Five thousand times a year, this end shield bolts a servo motor to its machine and carries the front of its shaft. Measured back from the mounting face, it holds a shaft seal 30 mm across from 1 to 6 mm and a 40 mm ball bearing from 8 to 20 mm, kept by a 0.3 mm shim and a 1.75 mm circlip. Between seal and bearing, a shim and a circlip up to 24 mm across turn with the shaft; they go in from the front, before the seal. The end shield meets the motor's tube at 7 mm, in a 75 H7 bore 6 mm deep with an O-ring of 1.5 mm cord, four M4 cap screws at ±35.3 across and ±22.2 mm up and a 4 mm pin at (22.2, 35.3). The machine takes a 50 j6 spigot up to 3 mm high and four M6 screws on a 95 mm circle, nothing else may stand proud of the face, the winding begins about 27 mm behind it, and the loads are 390 N sideways, 90 N forward and 11.3 N m.

A die casting in A380 suits this shape, since it brings the hub, ribs and pockets at once. The plate is 82 mm square and 7 mm thick. Six pockets round the seal and six behind the plate, with 3 mm ribs between, leave floors of 3 to 3.5 mm instead of a thick lump that would shrink and go porous.

The bearing sits in a 48 mm hub with about 4 mm of wall. The circlip's 42.5 mm groove leaves about 2.5 mm outside it, and the hub ends at 24.5 mm, short of the winding.

The seats, the pilot and the 50 mm spigot, 2.5 mm high, are turned. The pilot is 74.98 mm across, with an O-ring groove whose floor lies 1.15 mm inside the 75 mm bore, which squeezes the cord by 23%. Counterbores 4.4 mm deep sink the 4 mm screw heads below the mounting face.

CAD program (FreeCAD, mm):

```python
"""Front flange. The mounting face is z = 0 and z points toward the machine, so what lies behind the face is negative; seen from the machine, x is to the right and y up."""

import math
import FreeCAD as App
import Part
from FreeCAD import Vector

FLANGE_W, FLANGE_T, FLANGE_R = 82, 7, 8
STOCK = 0.5  # on the machined faces of die castings
LEAD_IN, ROOT_R = 0.5, 0.8
SPIGOT_D, SPIGOT_H, SPIGOT_BORE = 50, 2.5, 45
BOLT_CIRCLE, BOLT_HOLE, BOLT_CHAMFER = 95, 6.6, 0.5
BOLTS = [(i * BOLT_CIRCLE / math.sqrt(8), j * BOLT_CIRCLE / math.sqrt(8)) for i in (1, -1) for j in (i, -i)]
CLEAR = {2.5: 2.9, 3: 3.4, 4: 4.5}
POINT = 140  # drill point
TIE_X, TIE_Y = 35.3, 22.2
TIES = [(TIE_X, TIE_Y), (-TIE_X, TIE_Y), (-TIE_X, -TIE_Y), (TIE_X, -TIE_Y)]
DOWEL_AT = (TIE_Y, TIE_X)
DOWEL_OUT = 3
DOWEL_CLEAR = 4.3
MOUTH_D = 75
PILOT_L, PILOT_PLAY, PILOT_BORE = 5, 0.02, 65  # h7 in H7: an end shield sits 0.04 off centre at most, in an air gap of 0.5
GROOVE_DEPTH = 1.15
GROOVE_W = 2
GROOVE_AT = 1.2
FRONT_BEARING, FRONT_BEARING_AT = (17, 40, 12, 24.4), -20  # 6203, fixed
SEAL_D, SEAL_W, SEAL_AT, LIP_D = 30, 5, -1, 27  # seal and boss lie behind the shaft's shoulder, on which a hub abuts
SHIM_T = 0.3
BORE_CLIP_T, BORE_CLIP_SLOT, BORE_CLIP_D = 1.75, 1.85, 42.5  # DIN 472
FRONT_STOP = FRONT_BEARING_AT + FRONT_BEARING[2]
BORE_CLIP_AT = FRONT_BEARING_AT - SHIM_T - BORE_CLIP_T
HUB_D, HUB_END, SEAL_HUB_D = 48, -24.5, 34.6
FRONT_POCKET, BACK_POCKET, RIBS, RIB_T = -4.5, -3, 6, 3
COUNTERBORE_D, COUNTERBORE_H = 8, 4.4


def tan(degrees):
    return math.tan(math.radians(degrees))


def rounded_outline(corners):
    """A closed wire through (point, corner radius)."""
    trims = []
    for i, (at, r) in enumerate(corners):
        if r:
            a = (corners[i - 1][0] - at).normalize()
            b = (corners[(i + 1) % len(corners)][0] - at).normalize()
            half = a.getAngle(b) / 2
            setback = r / math.tan(half)
            middle = at + (a + b).normalize() * (r / math.sin(half) - r)
            trims.append((at + a * setback, middle, at + b * setback))
        else:
            trims.append((at,))
    edges = []
    for trim, following in zip(trims, trims[1:] + trims[:1]):
        if len(trim) == 3:
            edges.append(Part.Arc(*trim).toShape())
        edges.append(Part.LineSegment(trim[-1], following[0]).toShape())
    return Part.Wire(edges)


def half_section(points):
    """A closed outline through (radius, z) or (radius, z, corner radius)."""
    return Part.Face(rounded_outline([(Vector(p[0], 0, p[1]), p[2] if len(p) > 2 else 0) for p in points]))


def turned(section):
    return section.revolve(Vector(0, 0, 0), Vector(0, 0, 1), 360)


def blind_hole(d, depth):
    """What a drill takes out below z = 0."""
    return turned(half_section([(0, 0), (d / 2, 0), (d / 2, -depth), (0, -depth - d / 2 / tan(POINT / 2))]))


def pilot_line(bore, root, way, play=PILOT_PLAY):
    """A pilot for that bore with its lead-in, from its tip to its root."""
    r = (bore - play) / 2
    return [(r - LEAD_IN, root + way * PILOT_L), (r, root + way * (PILOT_L - LEAD_IN)), (r, root)]


def cast_spigot(d, root, height):
    """A spigot as cast, from its tip to under its root."""
    r, way = d / 2 + STOCK, math.copysign(1, height)
    return [(r - 0.02 * abs(height), root + height), (r + 0.02 * abs(height), root, ROOT_R), (r + 1.2, root), (r + 1.2, root - way * STOCK)]


def ring_groove(bore, root, way):
    floor, a, b = bore / 2 - GROOVE_DEPTH, root + way * GROOVE_AT, root + way * (GROOVE_AT + GROOVE_W)
    return half_section([(floor, a), (bore / 2, a), (bore / 2, b), (floor, b)])


def rounded_square(width, r, z):
    w = width / 2
    return rounded_outline([(Vector(x, y, z), r) for x, y in ((w, w), (-w, w), (-w, -w), (w, -w))])


def sector_outline(inner, outer, rib, corner, z):
    """The outline of the pocket on +x, between two ribs."""
    angle = math.radians(180 / RIBS)
    along = Vector(math.cos(angle), math.sin(angle), 0)
    across = Vector(math.sin(angle), -math.cos(angle), 0)

    def rounding(r, way):
        """A corner's arc, from the ring's wall to the rib."""
        reach, off = r - way * corner, rib / 2 + corner
        centre = along * math.sqrt(reach ** 2 - off ** 2) + across * off
        out = centre * (way / reach)
        return [centre + out * corner, centre + (out - across).normalize() * corner, centre - across * corner]

    a, b = rounding(outer, 1), rounding(inner, -1)
    c, d = [[Vector(p.x, -p.y, 0) for p in arc] for arc in (a, b)]
    curves = [
        Part.Arc(c[0], Vector(outer, 0, 0), a[0]),
        Part.Arc(a[0], a[1], a[2]),
        Part.LineSegment(a[2], b[2]),
        Part.Arc(b[2], b[1], b[0]),
        Part.Arc(b[0], Vector(inner, 0, 0), d[0]),
        Part.Arc(d[0], d[1], d[2]),
        Part.LineSegment(d[2], c[2]),
        Part.Arc(c[2], c[1], c[0]),
    ]
    wire = Part.Wire([curve.toShape() for curve in curves])
    wire.translate(Vector(0, 0, z))
    return wire


def sector_pockets(inner, outer, mouth, floor):
    """Pockets in a ring, with radial ribs between them."""
    draft = abs(floor - mouth) * tan(3)
    pocket = Part.makeLoft([sector_outline(inner, outer, RIB_T, 1.5, mouth),
                            sector_outline(inner + draft, outer - draft, RIB_T + 2 * draft, 1.5 - draft, floor)], True, True)
    pocket = pocket.makeFillet(0.8, [e for e in pocket.Edges if abs(e.CenterOfMass.z - floor) < 0.01])
    return [pocket.rotated(Vector(0, 0, 0), Vector(0, 0, 1), i * 360 / RIBS) for i in range(RIBS)]


FLANGE_FRONT_LINE = [(SPIGOT_D / 2 - LEAD_IN, SPIGOT_H), (SPIGOT_D / 2, SPIGOT_H - LEAD_IN), (SPIGOT_D / 2, 0)]
SEAL_SEAT_LINE = [(SEAL_D / 2 + 0.35, SEAL_AT), (SEAL_D / 2, SEAL_AT - 1), (SEAL_D / 2, SEAL_AT - SEAL_W), (LIP_D / 2, SEAL_AT - SEAL_W)]
FRONT_SEAT_LINE = [(FRONT_BEARING[1] / 2 + LEAD_IN, HUB_END), (FRONT_BEARING[1] / 2, HUB_END + LEAD_IN), (FRONT_BEARING[1] / 2, FRONT_STOP), (LIP_D / 2, FRONT_STOP)]


def flange_casting():
    back, tip = -FLANGE_T - STOCK, -FLANGE_T - PILOT_L - STOCK
    draft = (STOCK - back) * tan(1.5)
    casting = Part.makeLoft([rounded_square(FLANGE_W, FLANGE_R, STOCK),
                             rounded_square(FLANGE_W - 2 * draft, FLANGE_R - draft, back)], True, True)
    casting = casting.fuse(turned(half_section([
        (0, SPIGOT_H + STOCK), *cast_spigot(SPIGOT_D, STOCK, SPIGOT_H), *cast_spigot(MOUTH_D, back, -PILOT_L)[::-1],
        (PILOT_BORE / 2 + 0.2, tip), (PILOT_BORE / 2, tip + 2, 1), (HUB_D / 2, tip + 2, 1), (HUB_D / 2 - 0.35, HUB_END, 1), (0, HUB_END)]))).removeSplitter()
    # Cored bores, and the recess inside the spigot
    seat, seal = FRONT_BEARING[1] / 2 - STOCK, SEAL_D / 2 - STOCK
    casting = casting.cut(turned(half_section([
        (0, HUB_END), (seat, HUB_END), (seat - 0.4, FRONT_STOP - STOCK, 1), (LIP_D / 2 - STOCK, FRONT_STOP - STOCK), (LIP_D / 2 - STOCK, SEAL_AT - SEAL_W + STOCK), (seal - 0.3, SEAL_AT - SEAL_W + STOCK),
        (seal, SEAL_AT), (SPIGOT_BORE / 2, SEAL_AT, 0.8), (SPIGOT_BORE / 2 + 0.2, SPIGOT_H + STOCK), (0, SPIGOT_H + STOCK)])))
    # Ribbed pockets round the seal's boss and round the bearing's
    pockets = sector_pockets(SEAL_HUB_D / 2, SPIGOT_BORE / 2 - 0.8, SEAL_AT, FRONT_POCKET)
    pockets += sector_pockets(HUB_D / 2 + 1.1, PILOT_BORE / 2 - 1.1, tip + 2, BACK_POCKET)
    for pocket in pockets:
        casting = casting.cut(pocket)
    return casting


tip = -FLANGE_T - PILOT_L
cuts = [
    turned(half_section([(SPIGOT_BORE / 2, SPIGOT_H), *FLANGE_FRONT_LINE, (FLANGE_W, 0), (FLANGE_W, 5), (SPIGOT_BORE / 2, 5)])),
    turned(half_section([(PILOT_BORE / 2, tip), *pilot_line(MOUTH_D, -FLANGE_T, -1), (FLANGE_W, -FLANGE_T), (FLANGE_W, tip - 2), (PILOT_BORE / 2, tip - 2)])),
    turned(ring_groove(MOUTH_D, -FLANGE_T, -1)),
    turned(half_section([(0, SEAL_AT), *SEAL_SEAT_LINE, *FRONT_SEAT_LINE[::-1], (0, HUB_END)])),
    Part.makeCylinder(BORE_CLIP_D / 2, BORE_CLIP_SLOT, Vector(0, 0, BORE_CLIP_AT)),
]
for x, y in BOLTS:
    cuts.append(Part.makeCylinder(BOLT_HOLE / 2, FLANGE_T, Vector(x, y, -FLANGE_T)))
    cuts.append(Part.makeCone(BOLT_HOLE / 2 + BOLT_CHAMFER, BOLT_HOLE / 2, BOLT_CHAMFER, Vector(x, y, -FLANGE_T)))
for x, y in TIES:
    cuts.append(Part.makeCylinder(CLEAR[4] / 2, FLANGE_T, Vector(x, y, -FLANGE_T)))
    cuts.append(Part.makeCylinder(COUNTERBORE_D / 2, COUNTERBORE_H, Vector(x, y, -COUNTERBORE_H)))
dowel_hole = blind_hole(DOWEL_CLEAR, DOWEL_OUT + 1)
dowel_hole.Placement = App.Placement(Vector(*DOWEL_AT, -FLANGE_T), App.Rotation(Vector(1, 0, 0), 180))
cuts.append(dowel_hole)

flange = flange_casting()
for tool in cuts:
    flange = flange.cut(tool)

result = flange.removeSplitter()
Part.show(result)
```
